Seven lines, the thickest 7 mm, pass through the middle of a robot's elbow joint as a bundle of about 24 × 12 mm. They twist and swing as the joint turns through 230°. They must not rub on the metal support that they pass through. Design what protects them.

Measure from the support's outer face. Its bore is 44 mm in diameter and 25.5 mm long, with a 6 mm chamfer at the outer mouth and 1.5 mm at the inner one. The face has two M3 threads on a 62 mm circle, at 72° and 252°. Ten screw heads of 7 mm diameter stand on a 77 mm circle, every 36° from 18°. Beyond the outer end is free space where the lines bend away. Beyond the inner end it is free for 11.5 mm, up to a clip that turns with the elbow. The clip holds the lines parallel to the bore's axis, as a round bundle of 20 mm whose middle is 9 mm off that axis.

The support does not turn with the elbow. Dry, indoors; 150 a year.

Lines that swing wear through at edges, so both ends must be round. The liner has a 37 mm throat that opens outward over a 10 mm radius, and flares again to about 41 mm over its last 6 mm. It reaches 1.5 mm past the support's inner end, which covers that metal edge. A small flare is enough at this end: the clip keeps the lines within 9 + 10 = 19 mm of the axis, inside the flare's rim at about 20.5 mm, so they do not bend over it.

Outside it is 43.6 mm, which slips into the 44 mm bore. Under the flange it follows the support's 6 mm chamfer, and this gives the bell its thickness.

The flange is 1.5 mm thick and 66 mm across, 2 mm short of the neighbouring screw heads. Two small ears carry the M3 screws, midway between heads, where there is room for them.

PA12 is smooth and tough against the lines' sleeves. Sintering needs no mould, which suits 150 a year, and tumbling smooths the grainy surface that the lines touch.

CAD program (FreeCAD, mm):

```python
"""J3 guide. Lines the support in the elbow joint, J3, and flares at both ends. Z points out of the support, whose outer face is at z = 6."""

import math
import FreeCAD as App
import Part
from FreeCAD import Vector

SEAM = 1.5  # gap between links that turn on each other; both its faces are machined
FORK_IN = 61
ARM_SEAM_Y = 78
J3_SEAT_Y = 72
BEARING_W = 7  # 6810
THROAT_D, BELL, FLANGE_D = 37, 10, 66
SCREWS_D, SCREW_ANGLES = 62, (72, 252)
GUIDE_WALL, GUIDE_PLAY, J3_SUPPORT_BORE = 1.5, 0.2, 44


def rounded(points, radii):
    """A closed outline through points in space, with a radius at each corner."""
    ends, edges = [], []
    for k, (p, r) in enumerate(zip(points, radii)):
        a = (points[k - 1] - p).normalize()
        b = (points[(k + 1) % len(points)] - p).normalize()
        half = math.acos(a.dot(b)) / 2
        middle = (a + b).normalize()
        ends.append((p + a * (r / math.tan(half)), p + middle * (r / math.sin(half) - r), p + b * (r / math.tan(half))))
    for k, r in enumerate(radii):
        if r:
            edges.append(Part.Arc(*ends[k]).toShape())
        edges.append(Part.LineSegment(ends[k][2], ends[(k + 1) % len(ends)][0]).toShape())
    return Part.Wire(edges)


def spun(profile):
    """The solid of a half section of (radius, level, corner radius) about Z."""
    rim = rounded([Vector(p[0], 0, p[1]) for p in profile], [p[2] for p in profile])
    return Part.Face(rim).revolve(Vector(0, 0, 0), Vector(0, 0, 1), 360)


CLEAR = 3.4  # M3
ELBOW_W = FORK_IN - SEAM
J3_REACH, J3_FLANGE_T = J3_SEAT_Y - ELBOW_W, ARM_SEAM_Y - J3_SEAT_Y

start, throat = -J3_REACH - BEARING_W - 1.5, THROAT_D / 2
r, top = J3_SUPPORT_BORE / 2 - GUIDE_PLAY, J3_FLANGE_T + GUIDE_WALL

# from the throat round the bell and the flange, and back along the outside to the start
guide = spun([
    (throat, top, BELL),
    (FLANGE_D / 2, top, 1),
    (FLANGE_D / 2, J3_FLANGE_T, 0),
    (r + 5.8, J3_FLANGE_T, 0),
    (r, J3_FLANGE_T - 5.8, 0),
    (r, start, 0.3),
    (J3_SUPPORT_BORE / 2 - 1.3, start, 0.8),
    (throat, start + 6, BELL),
])

# Screws
guide_screws = [
    Vector(SCREWS_D / 2 * math.cos(math.radians(angle)), SCREWS_D / 2 * math.sin(math.radians(angle)), 0)
    for angle in SCREW_ANGLES
]
lugs = [Part.makeCylinder(4, GUIDE_WALL, at + Vector(0, 0, J3_FLANGE_T)) for at in guide_screws]
guide = guide.multiFuse(lugs).removeSplitter()
holes = [Part.makeCylinder(CLEAR / 2, GUIDE_WALL + 1, at + Vector(0, 0, J3_FLANGE_T - 0.5)) for at in guide_screws]
guide = guide.cut(holes).removeSplitter()

result = guide
Part.show(result)
```
